Underside housing of a small camera drone; it carries the video board, camera and battery-door hinge. Origin on the ground midway between rotors, nose −y, z up, mm.

- Battery floor above: underside z 33, half width 16.5. Posts at (±12.4, 1) reach down to z 29.2, bored 1.36. Holes of 2.0 at (±13.3, 18.4). Two plain posts, at (13.6, −14.6) and (−13.3, −20), also reach down to z 29.2 and press on the board. A notch 9.9 wide, open to the nose and ending at y −26.6, lets the camera's mount up through the floor.
- Board: underside z 28.4, 0.8 thick, 29.6 wide, y −23.5 to 17.1; 1.6 holes at (±12.6, −7.2), 1.9 holes under the bored posts. Card entry: right side, y 9.9, z 30.
- Two 7 mm buttons, flanges 8.8, at y −13.5 and 3.2; flanges rest at z 25.7.
- Camera: 7 mm barrel, front at (0, −41.6, 40.4), aimed 12° down.
- Door: 1.5 × 8 knurled steel pins on y 17.5, z 26; knuckle 24 wide, 4 across. In a fall the battery puts 11 N on each pin; a landing on the door's skid puts on more.
- Nose cover screws up at (±12, −26.6), z 24.
- 50,000 yearly.

Board, camera and buttons should come away with this piece, so I build it as a tray that carries all three. It is moulded in ABS, with a 1 mm floor and 1.1 mm flanks.

Two pockets in the underside rise to the board. Their screws pass through pocket and board into the posts above and clamp all three together. Two smaller bosses hold the board when the housing is off. Dowels of 1.8 mm enter the 2.0 mm holes and set its position.

The camera sits in a forked post with two gussets, leaning 12°. Each button has a 7.4 mm hole in a shallow dish. At the rear, an ear on each side grips its hinge pin over nearly 4 mm in a 1.41 mm hole. The door's 11 N acts about 4 mm inboard of the ear's middle, so the pressure peaks near 11 / (1.5 × 4) × (1 + 6 × 4 / 4) = 13 MPa, which ABS bears. A landing on the skid loads the pins harder and has to be tested. The card slot, a vent and the pin holes lie across the draw, so each flank needs a slide.

CAD program (build123d, mm):

```python
"""Belly housing."""

import functools
import math
from build123d import *

UP = 1
DOWN = -1
WALL, DRAFT = 1.0, 0.75
TIGHT, SLIP, LEAD_IN = 0.045, 0.1, 0.3  # on the radius of a pressed and of a loose seat in plastic, and the chamfer that leads into it
SHORT_L = 4
SMALL_PILOT = 0.55
LARGE_PILOT = 0.68
LARGE_CLEAR = 0.95
SMALL_BOSS = 1.7
LARGE_BOSS = 1.9
PILOT_DEPTH = 4.7
HULL = [(-50, 15.2), (-25, 16.3), (5, 16.7), (28, 16.5), (41, 15.5), (55, 13.3)]  # y, half width
HULL_WIDEST, BELLY_Z, TUB_Z, SEAM_Z, DECK_Z = 48, 24, 33, 55.3, 70.8
BELLY_GILL = (3, 30.9)
GILL_H = 1.2
GILL_END = 14
TAIL_Y = 27.3
TAIL_Z = 26
TAIL_SLOPE = 0.49
CANOPY = [(-41.5, SEAM_Z, -46.2, SEAM_Z, 15.6), (-39.7, 59.4, -43.9, 61.2, 15.7), (-36, 62.5, -39, 65.9, 15.8), (-29, 65.5, -30.8, 69.9, 16), (-17, 68.7, -17.9, 73.5, 16.2),
          (0, 70.7, -0.3, 75.6, 16.5), (18, 71.2, 18, 76.2, 16.5), (32, 71.1, 32, 75.6, 16.1), (42, 70.9, 42, 74.5, 15.2), (48, DECK_Z, 47.9, 73.5, 14.2), (54, DECK_Z, 54, 72.3, 13.1)]
NOSE = [CANOPY[0], (-41, 48, -45.6, 47.6, 15.7), (-38.8, 40, -43.3, 38.8, 15.8), (-33.7, 31.5, -38, 29.8, 15.9), (-28, 24.5, -32.4, 22.8, 16), (-24.2, 20.5, -28.7, 18.8, 16.1)]
CHIN_SCREWS = [(12, -26.6), (-12, -26.6)]
EYE_Y = -43.6
EYE_Z = 40
CAMERA_TILT = 12
CAMERA_SETBACK = 2
BARREL_R = 3.5
BARREL_L = 9.5
CAMERA_SIDE = 8.5
BELLY_WALL = 1.1
SADDLE_HALF, SADDLE_FOOT_Y, SADDLE_KNEE_Z = 4.6, -26.6, 29  # carries the camera
KEYS_Y = (-13.5, 3.2)
KEY_R = 3.5
KEY_DISH_R = 5.5
KEY_SEAT_Z = 25.7
POCKET_X, POCKET_Y, BELLY_SCREWS = (9.4, 15), (-5, 3.6), [(12.4, 1), (-12.4, 1)]
HINGE_Y = 17.5
HINGE_Z = 26
KNUCKLE_R = 2
KNUCKLE_X = 12.1
PIN_R, PIN_L, PIN_X = 0.75, 8, 8.3  # the door's steel pins, and their inner ends
DOWEL_R, DOWELS = 0.9, [(13.3, 18.4), (-13.3, 18.4)]  # locate the belly in the lower shell
PACK_Z = TUB_Z + WALL
VIDEO_Y = (-23.5, 17.1)
VIDEO_T = 0.8
VIDEO_Z = 28.4
VIDEO_SCREWS, VIDEO_POSTS = [(12.6, -7.2), (-12.6, -7.2)], [(13.6, -14.6), (-13.3, -20)]
CARD_SOCKET = (-13.9, 9.9)
CARD_SLOT = (12, 1.4)


def tan(degrees):
    return math.tan(math.radians(degrees))


def peg(r, tip, root, at=(0, 0), draft=DRAFT):
    """A boss or core pin along z: radius r at its tip, widening to its root."""
    h, plane = abs(root - tip), Plane((*at, tip), x_dir=(0.6, 0.8, 0), z_dir=(0, 0, root - tip))
    return Solid.make_cone(r, r + h * tan(draft), h, plane) if draft else Solid.make_cylinder(r, h, plane)


def spigot(r, tip, root, at=(0, 0), draft=DRAFT):
    """A peg with a chamfered tip."""
    edge = tip + math.copysign(LEAD_IN, root - tip)
    return peg(r - LEAD_IN, tip, edge, at, 45) + peg(r, edge, root, at, draft)


def lead_in(r, z, side, at=(0, 0)):
    """The chamfer of a hole whose mouth, at z, looks up or down."""
    return peg(r - SLIP, z - side * (LEAD_IN + SLIP), z + side * SLIP, at, 45)


def fin(xs, ys, tip, root, draft=DRAFT):
    """A rib or block along z: xs by ys at its tip, widening to its root."""
    (x0, x1), (y0, y1) = sorted(xs), sorted(ys)
    ends = [(tip, 0), (root, abs(root - tip) * tan(draft))]
    return Solid.make_loft([Wire.make_polygon([(x0 - g, y0 - g, z), (x1 + g, y0 - g, z), (x1 + g, y1 + g, z), (x0 - g, y1 + g, z)]) for z, g in ends], ruled=True)


def across(points, x0=-120, x1=120):
    """A side profile of (y, z) corners, drawn through from x0 to x1."""
    return Solid.extrude(Face(Wire.make_polygon([(x0, y, z) for y, z in points])), (x1 - x0, 0, 0))


def tail_y(z):
    return TAIL_Y + TAIL_SLOPE * (z - TAIL_Z)


CAMERA_PLACE = Pos(0, EYE_Y, EYE_Z) * Rot(CAMERA_TILT, 0, 0) * Pos(0, CAMERA_SETBACK + BARREL_L, 0)


@functools.cache
def hull(side, wall=0):
    """The fuselage's plan, with the draft of the shell above or below the split."""
    outlines = []
    for z in (BELLY_Z - 8, DECK_Z + 8):
        left, right = ([Vector(s * (half - wall - side * (z - HULL_WIDEST) * tan(DRAFT)), y, z) for y, half in HULL] for s in (1, -1))
        outlines.append(Wire([Edge.make_spline(left), Edge.make_line(left[-1], right[-1]), Edge.make_spline(right[::-1]), Edge.make_line(right[0], left[0])]))
    return Solid.make_loft(outlines, ruled=True)


@functools.cache
def side_prism(reach=20):
    """The fuselage from the side, out to the rims that canopy, nose cover and tail door lie on."""
    top, nose = ([row[:2] for row in rows] for rows in (CANOPY, NOSE))
    top[-2:] = [(tail_y(DECK_Z) - WALL, DECK_Z)]
    low = (tail_y(nose[-1][1]) - WALL, nose[-1][1])
    with BuildPart() as prism:
        with BuildSketch(Plane.YZ):
            with BuildLine():
                Spline(*top)
                Polyline(top[-1], low, nose[-1])
                Spline(*nose)
            make_face()
        extrude(amount=reach, both=True)
    return prism.part


def gills(rows, side, reach=18):
    """Slots through one flank of the fuselage."""
    with BuildPart() as slots:
        with BuildSketch(Plane.YZ.offset(side * (HULL[2][1] - 2 * WALL))):
            for y, z in rows:
                with Locations(((y + GILL_END) / 2, z)):
                    SlotOverall(GILL_END - y, GILL_H)
        extrude(amount=side * (reach - HULL[2][1] + 2 * WALL))
    return slots.part


@functools.cache
def belly_side():
    with BuildPart() as prism:
        with BuildSketch(Plane.YZ):
            with BuildLine():
                Polyline((HINGE_Y + KNUCKLE_R, HINGE_Z), (HINGE_Y + KNUCKLE_R + 0.15, TUB_Z), (-45, TUB_Z), (-45, BELLY_Z), (HINGE_Y, BELLY_Z))
                RadiusArc((HINGE_Y, BELLY_Z), (HINGE_Y + KNUCKLE_R, HINGE_Z), -KNUCKLE_R)
            make_face()
        extrude(amount=20, both=True)
        add(side_prism(), mode=Mode.INTERSECT)
    return prism.part


@functools.cache
def belly_skin():
    with BuildPart() as skin:
        add(belly_side())
        add(hull(DOWN), mode=Mode.INTERSECT)
        add([peg(LARGE_BOSS, BELLY_Z + PILOT_DEPTH + 0.6, BELLY_Z, at) for at in CHIN_SCREWS])
    return skin.part


@functools.cache
def belly_room():
    with BuildPart() as room:
        add(hull(DOWN, BELLY_WALL))
        add(fin((-20, 20), (-45, 25), BELLY_Z + WALL, TUB_Z + 1, 0), mode=Mode.INTERSECT)
        for s in (1, -1):
            add(fin((s * (POCKET_X[0] - WALL), s * 17), (POCKET_Y[0] - WALL, POCKET_Y[1] + WALL), VIDEO_Z, BELLY_Z), mode=Mode.SUBTRACT)
            # the ear that the door's pin is pressed into
            add(fin((s * (KNUCKLE_X + 0.2), s * 17), (HINGE_Y - KNUCKLE_R - 0.1, 26), HINGE_Z + KNUCKLE_R, BELLY_Z), mode=Mode.SUBTRACT)
        add([peg(LARGE_BOSS, BELLY_Z + PILOT_DEPTH + 0.6, BELLY_Z, at) for at in CHIN_SCREWS], mode=Mode.SUBTRACT)
        add([peg(KEY_DISH_R + 0.4, KEY_SEAT_Z, BELLY_Z, (0, y)) for y in KEYS_Y], mode=Mode.SUBTRACT)
        add([fin((math.copysign(abs(x) - 1, x), math.copysign(17, x)), (y - 0.5, y + 0.5), VIDEO_Z, BELLY_Z) for x, y in VIDEO_POSTS], mode=Mode.SUBTRACT)
        add([peg(SMALL_BOSS, VIDEO_Z, BELLY_Z, at) for at in VIDEO_SCREWS], mode=Mode.SUBTRACT)
        add([peg(SMALL_PILOT, VIDEO_Z + VIDEO_T - SHORT_L - 0.55, VIDEO_Z + 0.2, at, 0) for at in VIDEO_SCREWS])
    return room.part


def belly_openings():
    holes = [fin((s * POCKET_X[0], s * POCKET_X[1]), POCKET_Y, VIDEO_Z - WALL, BELLY_Z - 1) for s in (1, -1)]
    holes += [peg(LARGE_CLEAR, VIDEO_Z + 0.2, BELLY_Z, at, 0) for at in BELLY_SCREWS]
    holes += [peg(LARGE_PILOT, BELLY_Z + PILOT_DEPTH + 0.8, BELLY_Z - 1, at, 0) for at in CHIN_SCREWS]
    dish = math.degrees(math.atan2(KEY_DISH_R - KEY_R - 0.2, 0.7))
    holes += [peg(KEY_R + 0.2, BELLY_Z + 0.7, BELLY_Z - 0.1, (0, y), dish) + peg(KEY_R + 0.2, KEY_SEAT_Z + 0.2, BELLY_Z, (0, y), 0) for y in KEYS_Y]
    return holes + [fin((-KNUCKLE_X - 0.15, KNUCKLE_X + 0.15), (HINGE_Y - KNUCKLE_R - 0.3, HINGE_Y + 5), BELLY_Z + WALL + 0.2, BELLY_Z - 1, 0)]


def pin_hole(s, r, inner, mouth, reach):
    """A hole for one of the door's pins, from x = inner out to reach, with a chamfer at its mouth."""
    return Pos(0, HINGE_Y, HINGE_Z) * Rot(0, s * 90, 0) * (peg(r, inner, reach, draft=0) + lead_in(r, mouth, UP))


def card_slot(reach=18):
    """In the right flank, in line with the card's socket."""
    (x, y), (length, height) = CARD_SOCKET, CARD_SLOT
    with BuildPart() as slot:
        with BuildSketch(Plane.YZ.offset(x - 0.8)):
            with Locations((y, VIDEO_Z + VIDEO_T + height / 2 + SLIP)):
                RectangleRounded(length, height, 0.3)
        extrude(amount=0.8 - x - reach)
    return slot.part


def belly_side_holes(s, reach=18):
    return [gills([BELLY_GILL], s, reach) if s > 0 else card_slot(reach), pin_hole(s, PIN_R - TIGHT, KNUCKLE_X - 0.2, PIN_X + PIN_L + SLIP, reach)]


def belly_dowels():
    return [spigot(DOWEL_R, PACK_Z - 0.1, HINGE_Z + KNUCKLE_R - 0.5, at, 0.55) for at in DOWELS]


def saddle_sides():
    """Back and front of the camera's saddle, as (y, z) from its foot up."""
    top = (CAMERA_PLACE * Pos(0, 0, 1.5)).position
    back = [(SADDLE_FOOT_Y, BELLY_Z + WALL / 2), (top.Y + (top.Z - SADDLE_KNEE_Z) * tan(CAMERA_TILT), SADDLE_KNEE_Z), (top.Y, top.Z)]
    return back, [(y - t, z) for (y, z), t in zip(back, (1.4, 1.4, 1.2))]


def camera_saddle():
    """A forked post with two gussets, so that camera, flex and video board come out together with the belly."""
    (back, front), low = saddle_sides(), BELLY_Z + WALL / 2
    top, under = back[2][1], (CAMERA_PLACE * Pos(0, 0, -CAMERA_SIDE / 2 - 1)).position
    gusset = across([(back[0][0] - 0.5, low), (VIDEO_Y[0] - 0.5, low), (under.Y - 0.3, under.Z), (back[1][0] - 0.5, back[1][1])], -6, 6)
    with BuildPart() as saddle:
        add(across(back + front[::-1], -6, 6))
        add([gusset & fin((s * (SADDLE_HALF - 1.1), s * 6), (-40, -20), top, low) for s in (1, -1)])
        add(fin((-SADDLE_HALF, SADDLE_HALF), (-40, -20), top + 0.1, low - 0.1), mode=Mode.INTERSECT)
        add(CAMERA_PLACE * Solid.make_cylinder(BARREL_R + SLIP, 8, Plane((0, 2, 0), z_dir=(0, -1, 0))), mode=Mode.SUBTRACT)
        add(CAMERA_PLACE * fin((-BARREL_R - SLIP, BARREL_R + SLIP), (-6, 2), 0, 5, 2), mode=Mode.SUBTRACT)
    return saddle.part


with BuildPart() as belly:
    add(belly_skin())
    add(belly_room(), mode=Mode.SUBTRACT)
    add([camera_saddle(), *belly_dowels()])
    add(belly_openings() + belly_side_holes(1) + belly_side_holes(-1), mode=Mode.SUBTRACT)

result = belly.part
```
